Where a 25 mm output shaft leaves an oil-filled worm gearbox, this part closes the 84 mm bore through which the worm wheel was put in, and carries the shaft's outer bearing. The bearing, 25 × 62 × 17 mm, must lie between 20 and 3 mm below the case's face with 0.2 mm of end play, and a chain on the shaft loads it with up to 9 kN; the chain's side runs 10.5 mm outside the face, which has four M6 holes on a 96 mm circle. A 25 × 40 × 7 mm lip seal is to be used; 200 a year, outdoors.

The part is cover, bearing housing and seal carrier in one, so all its diameters should share one axis. I turn it from 6061.

A spigot 83.9 mm across and 20 mm long fits the bore. Inside it is a 62 mm seat, 17.2 mm deep, for the 17 mm bearing and its end play. The wall round the bearing is about 11 mm, and 9 kN over 62 × 17 mm is only 8.5 MPa. An O-ring in a groove 81.7 mm across seals the spigot.

A 53 mm relief keeps the cap off the bearing's inner ring. Beyond a 32 mm bore the lip seal sits in a 40 mm recess, 7 mm deep and open to the outside, so it can be changed without taking off the cap.

The chain limits the flange. At 9 mm thick it leaves 1.5 mm, and the M6 heads are sunk 6 mm to stay flush. With a 108 mm flange those counterbores leave only 0.5 mm at the rim. The 0.5 mm chamfer of the other edges would take even that away at the outer face and leave a knife edge at all four, so the rim's chamfer is 0.2 mm, and 0.3 mm stands at the face.

The model, in build123d:

```python
"""Output cap."""

import math
from dataclasses import dataclass
from build123d import *

PX = (1, 0, 0)
PY = (0, 1, 0)
PZ = (0, 0, 1)
LEAD_IN = 0.5
END_PLAY = 0.2
CLEAR = {5: 5.5, 6: 6.6, 8: 9, 10: 11, 12: 13.5}
SINK = {5: 10, 6: 11, 8: 15, 10: 18}  # counterbores for socket cap screws
CORD_GROOVE = 2
CORD_DEPTH = 1.15


@dataclass
class Turned:
    """A turned outline. outer, inner: (diameter, up to z) from z = start; grooves outside and recesses inside: (diameter, from z, to z)."""
    outer: list
    inner: list = ()
    grooves: list = ()
    start: float = 0
    edge: float = LEAD_IN
    recesses: list = ()
    rim: float = LEAD_IN  # the chamfer on the widest diameter

    @property
    def end(self):
        return self.outer[-1][1]

    @property
    def widest(self):
        return max(d for d, _ in self.outer)

    def corners(self):
        """(r, z) round the half section, every outside corner chamfered."""
        def stairs(steps):
            lows = [self.start, *(z for _, z in steps)]
            return [(d / 2, z) for (d, high), low in zip(steps, lows) for z in (low, high)]
        sharp = stairs(self.outer) + stairs(self.inner or [(0, self.end)])[::-1]
        points = []
        for k, here in enumerate(sharp):
            a, p, b = Vector(sharp[k - 1]), Vector(here), Vector(sharp[(k + 1) % len(sharp)])
            short = min((a - p).length, (b - p).length)
            edge = self.rim if here[0] == self.widest / 2 else self.edge
            size = short if short < 1 else min(edge, short / 2.5)
            if here[0] > 0 and size > 0.1 and (p - a).cross(b - p).Z > 0:
                points += [p + (a - p).normalized() * size, p + (b - p).normalized() * size]
            else:
                points.append(p)
        return list(dict.fromkeys((round(p.X, 4), round(p.Y, 4)) for p in points))

    def sketch(self):
        with BuildSketch(Plane.XZ) as half:
            Polygon(*self.corners(), align=None)
            for cuts, side in ((self.grooves, Align.MIN), (self.recesses, Align.MAX)):
                for d, low, high in cuts:
                    with Locations((d / 2, low)):
                        Rectangle(self.widest / 2, high - low, align=(side, Align.MIN), mode=Mode.SUBTRACT)
        return half.sketch


def cord_groove(spigot, z):
    return spigot - 2 * CORD_DEPTH, z - CORD_GROOVE / 2, z + CORD_GROOVE / 2


def circle_of(d, count, first=45):
    return [(d / 2 * math.cos(a), d / 2 * math.sin(a)) for a in (math.radians(first + 360 * k / count) for k in range(count))]


PIPE_D = 660
PIPE_Z = 800
WHEEL_D, AXLE_DROP = 76, 22
STATIONS = (100, 164, 254)
AXLE_Y = STATIONS[1]
PIPE_DROP = AXLE_DROP + math.sqrt(((PIPE_D + WHEEL_D) / 2) ** 2 - AXLE_Y ** 2)
FRAME_Z = PIPE_Z + PIPE_DROP
PINION_BEARING = (25, 62, 17)
WHEEL_ROOM_D = 84
OUTPUT_PCD = 96
OUTPUT_CAP = Turned([(WHEEL_ROOM_D - 0.1, 0), (108, 9)], [(PINION_BEARING[1], END_PLAY - 3), (53, -1), (32, 2), (40, 9)], [cord_groove(WHEEL_ROOM_D, -5)], start=-20, rim=0.2)  # the counterbores come within 0.5 of the rim


def seat(origin, z_dir=PZ, x_dir=None):
    """A place: z along z_dir; x along x_dir, or else along X, or along Y where z_dir is along X."""
    return Location(Plane(origin, x_dir or (PY if z_dir[0] else PX), z_dir))


def spread(place, points):
    return [place * Pos(*p) for p in points]


def sunk(*corners):
    """Cuts a hole of these (diameter, depth) corners down from each current location."""
    points = [(0, 0), *((d / 2, -depth) for d, depth in corners)]
    points += [(0, points[-1][1])] if points[-1][0] else []
    add(Solid.revolve(Plane.XZ * Face(Wire.make_polygon(points)), 360, Axis.Z), mode=Mode.SUBTRACT)


def through(d, depth):
    sunk((d, 0), (d, depth))


def counterbored(d, head, depth):
    sunk((SINK[d], 0), (SINK[d], head), (CLEAR[d], head), (CLEAR[d], depth))


FRAME = Pos(0, 0, FRAME_Z) * Rot(0, 0, 90)
side = lambda x: FRAME * seat((x, 0, 0), PX)
outline = OUTPUT_CAP
points = circle_of(OUTPUT_PCD, 4)
screw = 6
head = 6

with BuildPart() as piece:
    revolve(outline.sketch(), Axis.Z)
    with Locations(*spread(Pos(0, 0, outline.end), points)):
        counterbored(screw, head, outline.end) if head else through(CLEAR[screw], outline.end)

result = piece.part
```
